Inside a vacuum interrupter, a copper cup has to be joined to an alumina tube. Design the piece between them, which also carries a vapour shield.

All sizes are diameters about the tube axis. The cup's flat rim runs from 34.1 to 36.5 mm. On the opposite side, the ceramic's flat end runs from 28.1 to 35.5 mm. The shield's flange lies flat on the cup side. Its body passes through your piece at 27.1 mm, with a root radius of 0.4 mm under the flange.

Cup, shield and ceramic are joined to it in one vacuum furnace run at about 800 °C, with silver-copper filler and a weight on the stack. The seams must stay tight under air pressure for the life of the tube. Quantity: 15,000 a year.

Copper shrinks about 0.28 mm more than alumina across 36 mm as the furnace cools, enough to strain a direct joint. The piece between them should follow the ceramic, so it is iron-nickel-cobalt alloy, whose expansion is close to alumina's. The soft copper rim does the yielding.

It is a flat ring, 0.4 mm thick. Flat lands can slide on each other while they heat and still stay shut under the weight, which a fitted collar could not.

The outside is 36.5 mm, so the cup's whole rim has a seat. The bore is 27.9 mm: the shield's 27.1 mm plus its root radius on both sides, so that the flange lies down flat.

A plain ring is blanked from strip and tumbled to remove burrs. Nickel plating then keeps the silver-copper filler out of the alloy.

The model, in CadQuery:

```python
"""Front ring."""

import cadquery as cq

CHAMBER_D = 36.5
CORNER_R = 0.4  # inside the restruck corners of drawn pieces
CERAMIC_BORE = 27.5
RING_T = 0.4
PILOT_D = CERAMIC_BORE - 0.4
RING_BORE = PILOT_D + 2 * CORNER_R  # of the front ring, on the root of the shield's step

result = (
    cq.Workplane("XY")
    .circle(CHAMBER_D / 2)
    .circle(RING_BORE / 2)
    .extrude(RING_T)
)
```
